Design the stand that carries the scanning lidar on the robot's base plate. Heights are from the plate's top face.

The lidar weighs 190 g and has a round base of 76 mm diameter. It is held from below by four M3 screws on a 40 by 32 mm pattern, with threads 6 mm deep. Its lens is 14 mm across and centred 30 mm above its base. It looks forward between a steel rim that ends at 24 mm and a steel bar whose underside is at 84 mm; keep 10 mm clear of both. A low view is best, since it must see feet.

The plate has four M4 threads on a 98 by 28 mm pattern, centred under the lidar. The lidar is screwed to its stand on the bench, and the stand then goes onto the plate from above. Indoors, with knocks from door sills. 150 a year.

The lens must sit between 41 and 67 mm up, so the stand can be 11 to 37 mm high. I take 16 mm: that keeps the view low and leaves 14 mm under the top for the M3 heads. The lens's lower edge then clears the rim by 15 mm.

A hat section does this in one piece. It is laser cut from 2 mm aluminium 5052, which bends well, and folded four times with 2 mm inside radii. The top is 68 mm wide and the strip 46 mm long, enough for the lidar's 40 by 32 mm holes. The feet reach out to 114 mm, so the M4 screws stand outside the 76 mm base and can be driven with the lidar in place. Even a 5 g knock is only about 9 N, so stiffness and handling set the thickness.

Holes are 4.5 mm in the feet and 3.4 mm in the top.

The model, in build123d:

```python
"""Lidar mount."""

from build123d import *

grid = lambda pitch, x=0, y=0: [(x + a * pitch[0] / 2, y + b * pitch[1] / 2) for a in (1, -1) for b in (1, -1)]
CLEAR = {3: 3.4, 4: 4.5, 5: 5.5, 8: 9, 10: 10.5}  # clearance holes
SHEET = 2
LIDAR_HOLES = (40, 32)
HAT_TOP, HAT_W, HAT_L, HAT_H, HAT_HOLES = 68, 114, 46, 16, (98, 28)  # lidar mount


def bent(points, thickness, radius=None):
    """The section of a bent strip along its middle line; the inside radius is one thickness, unless given."""
    with BuildSketch() as section:
        with BuildLine():
            FilletPolyline(*points, radius=(radius or thickness) + thickness / 2)
        trace(line_width=thickness)
    return section.sketch


top, foot, leg = HAT_H - SHEET / 2, SHEET / 2, HAT_TOP / 2 - SHEET / 2
with BuildPart() as mount:
    extrude(Plane.XZ * bent([(-HAT_W / 2, foot), (-leg, foot), (-leg, top), (leg, top), (leg, foot), (HAT_W / 2, foot)], SHEET), HAT_L / 2, both=True)
    with Locations(grid(HAT_HOLES)):
        Hole(CLEAR[4] / 2)
    with Locations(grid(LIDAR_HOLES)):
        Hole(CLEAR[3] / 2)

result = mount.part
```
